Two of these stacked foils keep process gas away from a valve's actuator, and the lower one closes the seat. Heights are from the ledge that carries their rims.

- Ledge: in a 16.8 mm pocket, flat from 14.8 mm outward.
- A clamp ring presses both rims with 5 kN between diameters of 15.3 and 15.9 mm. Inside 15 mm its underside rises as a cone, to 1.06 mm at a diameter of 7 mm.
- Seat: a land from 5.2 to 5.5 mm in diameter, at 0.1 mm.
- A button with a 40 mm crown radius presses the stack down with 228 N, then lifts 0.3 to 0.4 mm. Nothing pulls the foils up.
- When released, they must leave at least 0.25 mm over the seat.
- Vacuum to 8.6 bar below, air above; dry gas, -10 to 80 °C; frequent cycling.
- 6,000 a year, two per valve.

Since nothing pulls the foil open, it has to be its own return spring. I make it a shallow dome, 0.5 mm high inside a diameter of 15 mm. At the seat's land the dome stands 0.44 mm up, which leaves a gap of 0.34 mm when it is free. At the shortest lift the button still holds its middle down, and I expect 0.28 mm.

Nickel alloy C-22 resists the process gas. The foil is 0.08 mm thick. Its own crown, of 53.5 mm radius, is bent through flat and on to the button's 40 mm, in both directions at once: 205,000 × 0.04 × (1/40 + 1/53.5) / (1 - 0.3) = 510 MPa, and thicker foil would see more. The total stress is higher, so fatigue life must be tested. Annealed C-22 yields at about 400 MPa, so the foil must keep its cold-rolled strength: the furnace that sets it must stay too cool to anneal it.

The outside is 16.7 mm, 0.1 mm less than the pocket. The rim stays flat under the clamp, and a 3 mm radius blends it into the dome. There is no hole to leak or start a crack.

The piece is blanked from bright cold-rolled foil and pressed. The crown is too flat to take a set cold, so it is set in a furnace and then electropolished.

The model, in CadQuery:

```python
"""Diaphragm. The free dome. Shut, the button presses its middle down on the seat; it springs back as the button lifts."""

from math import atan, cos, sin
import cadquery as cq

POCKET_D = 16.8
FOIL_D = POCKET_D - 0.1
FOIL_T = 0.08
DOME_D = 15
DOME_H = 0.5
DOME_BLEND = 3


def dome(offset, rim_d, to_z, height=DOME_H):
    """The solid between the level to_z and a face that lies offset above the diaphragm's underside."""
    slope = 2 * atan(2 * height / DOME_D)
    blend = DOME_BLEND - offset
    crown = DOME_D / 2 / sin(slope) - blend
    top, foot = (0, height + offset), (DOME_D / 2, offset)
    bend = (crown * sin(slope), height + offset - crown * (1 - cos(slope)))
    return (
        cq.Workplane("XZ")
        .moveTo(*top)
        .radiusArc(bend, crown)
        .radiusArc(foot, -blend)
        .lineTo(rim_d / 2, offset)
        .lineTo(rim_d / 2, to_z)
        .lineTo(0, to_z)
        .close()
        .revolve(360, (0, 0), (0, 1))
    )


diaphragm = dome(FOIL_T, FOIL_D, -1).cut(dome(0, FOIL_D, -1))

result = diaphragm
```
